The battery door of our robot closes flush in an opening of the round base cover and is held by one M4 screw near each side. Behind each screw we need a ledge that carries the thread and keeps the door flush.

Cover and door are both 3 mm ABS and share one curved face: outside radius 262 mm at the screw, 130 mm above the floor, leaning inward by about 9° there. The screw stands square to that face. Measured on the cover's inner face, it is about 11 mm inside the opening's upright edge. The opening runs from 99 to 160 mm high.

The battery can push the door outward with 20 N at each screw. The door is opened for every battery change, so the thread must last. No other fixing may show outside. We need 1,200 a year, one shape for both sides.

Nothing else may show outside, so the ledge is bonded to the cover's inside and reaches out behind the door. ABS bonds well to ABS.

The foot is 44 mm wide, 40 mm high and 2.5 mm thick, and follows the curve of the cover's inner face. The screw is at its middle, so about 11 mm lies behind the cover as a bond, some 440 mm², and the rest is the door's seat. Door and cover are equally thick, so one continuous face sets them flush. The 20 N on the screw acts 11 + 5.5 = 16.5 mm from the bond's middle and tries to lever it open with 20 × 16.5 = 330 N mm. On a bond 40 mm high and 11 mm wide, that pulls the far edge with 6 × 330 / (40 × 11²) = 0.41 MPa, less the 20 / 440 = 0.05 MPa that presses the foot to the cover: about 0.36 MPa, little for bonded ABS.

Plain ABS threads would wear out, so a 5 mm hole takes a brass M4 insert, 6 mm long, set hot. A boss 10 mm across surrounds it with 2.5 mm of plastic.

The double-curved foot and the boss come out of one small injection mould, and the shape is symmetrical, so it fits both sides.

The part in build123d (millimetres):

```python
"""Door lug. The origin is on the screw's axis, in the door's outer face; z points out of the robot and y up the face. The seat and bond face is at z = -3 there."""

import math
from build123d import *

def sin(a):
    return math.sin(math.radians(a))


def cos(a):
    return math.cos(math.radians(a))


def tan(a):
    return math.tan(math.radians(a))


SKIN = 3  # wall of the vacuum-formed shells
WALL = 2.5  # wall of the mouldings
FORM_DRAFT = 3
RIM_TOP = 99
BASE_R = 265
DOOR_ANGLE = 24
HEM_Z = 166
HEM_R = 252
INSERT_HOLE = {3: 4, 4: 5}
DOOR_INSERT_L = 6
ON = (Align.CENTER, Align.CENTER, Align.MIN)
CUT, KEEP = Mode.SUBTRACT, Mode.INTERSECT


def rounds(points, d, z0, z1, mode=Mode.ADD, on=Plane.XY, draft=0):
    """Round bosses or holes, d across at z0, that widen by the draft toward z1."""
    low, high = (d / 2, d / 2 + abs(z1 - z0) * tan(draft))[::1 if z1 > z0 else -1]
    with Locations(*[on.location * Pos(x, y, min(z0, z1)) for x, y in points]):
        Cone(low, high, abs(z1 - z0), align=ON, mode=mode) if draft else Cylinder(low, abs(z1 - z0), align=ON, mode=mode)


def holes(points, d, z0=-50, z1=50, on=Plane.XY):
    rounds(points, d, z0, z1, CUT, on)


def pad(w, h, r, z0, z1, mode=Mode.ADD, on=Plane.XY, draft=0):
    """A rounded rectangle, w x h at z0, that widens by the draft toward z1."""
    faces = []
    for z, grow in ((z0, 0), (z1, abs(z1 - z0) * tan(draft))):
        with BuildSketch(on.offset(z)) as outline:
            RectangleRounded(w + 2 * grow, h + 2 * grow, r + grow) if 2 * r < h else SlotOverall(w + 2 * grow, h + 2 * grow)
        faces.append(outline.sketch.face())
    loft(faces, ruled=True, mode=mode) if draft else extrude(faces[0], z1 - z0, dir=on.z_dir, mode=mode)


def upright(point, normal):
    """A plane on a shell, with its x level and its y up."""
    return Plane(point, Vector(0, 0, 1).cross(Vector(normal)), normal)


def base_flank(inset):
    return TangentArc((BASE_R - inset, RIM_TOP), (HEM_R + 1 - inset, HEM_Z + 4), tangent=(-sin(FORM_DRAFT), cos(FORM_DRAFT)), mode=Mode.PRIVATE)


def on_base(angle):
    """A plane on the base cover, half way up its flank."""
    (r, z, _), (inward, up, _) = base_flank(0) @ 0.43, base_flank(0) % 0.43
    return upright((r * cos(angle), r * sin(angle), z), (up * cos(angle), up * sin(angle), -inward))


DOOR_SPOTS = [on_base(90 + way * DOOR_ANGLE) for way in (-1, 1)]


def base_drum(inset):
    flank = base_flank(inset)
    with BuildPart() as part:
        with BuildSketch(Plane.YZ):
            with BuildLine():
                add(flank)
                Polyline(flank @ 1, (0, HEM_Z + 4), (0, 0), (BASE_R - inset + RIM_TOP * tan(FORM_DRAFT), 0), flank @ 0)
            make_face()
        revolve()
    return part.part


def behind_door(depth):
    return DOOR_SPOTS[0].location.inverse() * base_drum(SKIN + depth)


with BuildPart() as lug:
    pad(44, 40, 4, 0, -15)
    add(behind_door(WALL), mode=CUT)
    rounds([(0, 0)], 10, -SKIN - DOOR_INSERT_L, 0, draft=1)
    add(behind_door(0), mode=KEEP)
    holes([(0, 0)], INSERT_HOLE[4])

result = lug.part
```
